Each pole of an 80 A, 230 V switch closes when two blades, one on each side, slide onto two fixed contacts and join them. Design the blade. The current density may be 3.5 A/mm² at most; faults reach 7 kA.

Datum: y 0 is midway between the contacts, z 0 their mid-plane; sizes in mm.

- Contacts: 3 thick, 8 wide, starting at y ±11. The edge that the blade meets is chamfered 1 × 0.6.
- Travel: 10.5, of which the first 5.5 is the open gap.
- Carrier: a window 7.3 wide, y ±6, with two round keys of radius 2.35, centred 5.3 to each side of its middle and reaching z 4.2. It holds the blade's face at z 1.2 until the contact lifts it.
- A spring 6.4 across presses the blade's back with 31 N.
- Arc plates: 2.5, 5 and 7.5 from the contact's edge. Their notches are 13 high to y 21.5, and close at y 25.5.
- Output: 40,000 a year.

The blade starts 0.3 mm too low to clear the contact's face, so its leading edge decides whether the switch closes. I grind a bevel there, 2.2 mm wide and 0.8 mm deep. With the contact's 0.6 mm chamfer, that leaves 0.8 + 0.6 − 0.3 = 1.1 mm of catch.

The blade is stamped from 2.5 mm copper, 7 mm wide, and plated with silver for the sliding face. Two round notches, 0.7 mm deep, fit the carrier's keys and stop it from shifting lengthwise. They leave 13.6 mm² there, so with half the current 40 / 13.6 = 2.9 A/mm². Both blades carry current the same way, so a fault pulls them together onto the contacts.

I ask the carrier's designer to end the keys at z 3.5 instead of 4.2. They stand 5.9 mm apart, and the blade's back lies at z 3.7, or 4.0 on the contacts, so keys that reach z 4.2 carry the 6.4 mm spring and the contacts get no pressure. At z 3.5 they stay at least 0.2 mm below the back, and still hold the lifted blade over 2 mm of its thickness at the trailing edge, and over 1.2 mm at the bevelled one. The blade's own shape suits both heights, but it must not be fitted over the taller keys.

The ends are raked: 38 mm long at the leading edge, 47 mm at the trailing one, which the rounding of the tips brings down to 44.8 mm. When the switch opens, the arc can run up this slope to a tip 12.5 mm from the contact's edge, beyond the last plate, and so spread over all three.

The part in OpenSCAD (millimetres):

```openscad
// Bridge blade. Z = 0 is the contact face; the bevelled edge runs onto the fixed contacts.
// The arc runs from that edge up the raked end to the horn, which lies beyond the last splitter.

$fn = 96;
eps = 0.01;

BLADE = [7, 38, 2.5];
BLADE_BEVEL = [2.2, 0.8];
BLADE_NOTCH = [0.7, 2.5];  // depth, radius
BLADE_HORN = 4.5;  // each end is raked by so much
corner_radius = 1.3;

width = BLADE[0];
length = BLADE[1];
thick = BLADE[2];

module outline() {
    horn = length / 2 + BLADE_HORN;
    offset(r = corner_radius) offset(delta = -corner_radius)
        polygon([
            [width / 2, horn],
            [-width / 2, length / 2],
            [-width / 2, -length / 2],
            [width / 2, -horn]
        ]);
}

module blade_notches() {
    depth = BLADE_NOTCH[0];
    radius = BLADE_NOTCH[1];
    for (side = [-1, 1])
        translate([side * (width / 2 + radius - depth), 0])
            circle(r = radius);
}

module bevel() {
    run = BLADE_BEVEL[0];
    rise = BLADE_BEVEL[1];
    // The slope is carried on past both faces that it opens
    rotate([90, 0, 0])
        linear_extrude(height = 2 * length, center = true)
            polygon([
                [-width / 2 - eps, -eps],
                [run - width / 2 + eps * run / rise, -eps],
                [-width / 2 - eps, rise + eps * rise / run]
            ]);
}

module blade() {
    difference() {
        linear_extrude(height = thick)
            difference() {
                outline();
                blade_notches();
            }
        bevel();
    }
}

blade();
```
